Inside a robot's turning column, a bundle of cables, Ø33, rolls and slides along the wall between heights 218 and 468 above the floor. The column is cast, rough, Ø330 inside with an 8 mm wall, and open at the bottom, at 144. Design the lining that the bundle slides on; three pieces make up one column, so 600 are needed a year. A dog on the column's wall, 20° wide, reaches in to radius 149 between heights 164 and 204. A stop ring sweeps out to radius 159 between 176 and 201. The column has nine Ø4.5 holes at height 174, every 40°, with the dog midway between two of them, and two M5 screws for a cable bracket pass through the wall at 394.8 and 418.8, 50° counterclockwise from the dog's middle, seen from above. It is dry inside, with some dust.

A closed ring could not get past the dog, so the lining is three equal segments of 119°, pushed up one by one; the two next to the dog go up beside it and are turned into place. They leave gaps of about 3 mm. I cut them from 5052 sheet, which rolls easily and is smooth enough for the cables, and roll them to radius 165.

The thickness is 4 mm. That gives an M4 screw from outside 4 mm of thread, and leaves 2 mm between the lining and the stop ring. Three tapped holes, 40° apart, lie 10 mm above the lower edge.

Each segment is 298 high, from 164 to 462, so the upper run of the bundle, centred at 452, still bears on it. Both lower corners are notched 11° wide and 44 high. Only one joint meets the dog, but with the notches and the two bracket holes in all three, there is one piece to make and it fits anywhere.

The bundle runs across the joints and the open bracket holes, where square edges would chafe it. The inner edges of the segment's two ends and of the bracket holes are therefore rounded to 1 mm.

The model, in CadQuery:

```python
"""Cable guard."""

import math
import cadquery as cq

CLEAR = {3: 3.4, 4: 4.5, 5: 5.5, 6: 6.6, 8: 9, 10: 11, 14: 15.5}
COLUMN_R = 173
COLUMN_WALL = 8
GUARD_Z, GUARD_H, GUARD_T = 174, 298, 4  # liner on which the cable loop slides
WRAP_D = 33
LOOP_TOP = 452
LOOP_END = 45
LOOP_CLIP = (26, 15, 3)
WAIST_DOG = (149, 20, 40)


def polar(r, angle, about=(0, 0)):
    return about[0] + r * math.cos(math.radians(angle)), about[1] + r * math.sin(math.radians(angle))


GUARD_R = COLUMN_R - COLUMN_WALL
GUARD_ANGLES = range(15, 360, 40)
LOOP_CLIP_RISE = WRAP_D / 2 + LOOP_CLIP[2] - 0.3
LOOP_SEAT = LOOP_TOP - LOOP_CLIP_RISE
LOOP_SCREWS = (LOOP_SEAT - 38, LOOP_SEAT - 14)
GUARD_SPAN, GUARD_FROM = 119, GUARD_Z - 10
GUARD_NOTCH = (WAIST_DOG[1] / 2 + 1, WAIST_DOG[2] + 4)  # degrees and height; leaves room for the dog
GUARD_EDGE = 1  # rounds the inner edges that the bundle crosses
GUARD_TAPS = [(angle - GUARD_ANGLES[1], GUARD_Z, 4) for angle in GUARD_ANGLES[:3]]
GUARD_LOOP_HOLES = [(LOOP_END - GUARD_ANGLES[1], z, CLEAR[5]) for z in LOOP_SCREWS]  # for the loop bracket's screws


def sector(inner, outer, height, start, span):
    """Part of a ring that stands on the guard's lower end."""
    return (
        cq.Workplane("XZ", origin=(0, 0, GUARD_FROM))
        .moveTo(inner, 0)
        .rect(outer - inner, height, centered=False)
        .revolve(span, (0, 0), (0, 1))
        .rotate((0, 0, 0), (0, 0, 1), start)
    )


guard = sector(GUARD_R - GUARD_T, GUARD_R, GUARD_H, -GUARD_SPAN / 2, GUARD_SPAN)
for start in (-GUARD_SPAN / 2, GUARD_SPAN / 2 - GUARD_NOTCH[0]):
    guard = guard.cut(sector(GUARD_R - GUARD_T - 1, GUARD_R + 1, GUARD_NOTCH[1], start, GUARD_NOTCH[0]))

for angle, z, d in GUARD_TAPS + GUARD_LOOP_HOLES:
    radial = cq.Plane(origin=(0, 0, z), xDir=(0, 0, 1), normal=(*polar(1, angle), 0))
    guard = guard.cut(cq.Workplane(radial).circle(d / 2).extrude(COLUMN_R))

# at the two ends and the bracket holes
guard = (
    guard.edges()
    .filter(lambda edge: GUARD_FROM + GUARD_NOTCH[1] + 1 < edge.Center().z < GUARD_FROM + GUARD_H - 1)
    .filter(lambda edge: math.hypot(edge.Center().x, edge.Center().y) < GUARD_R - GUARD_T + 0.1)
    .fillet(GUARD_EDGE)
)

result = guard
```
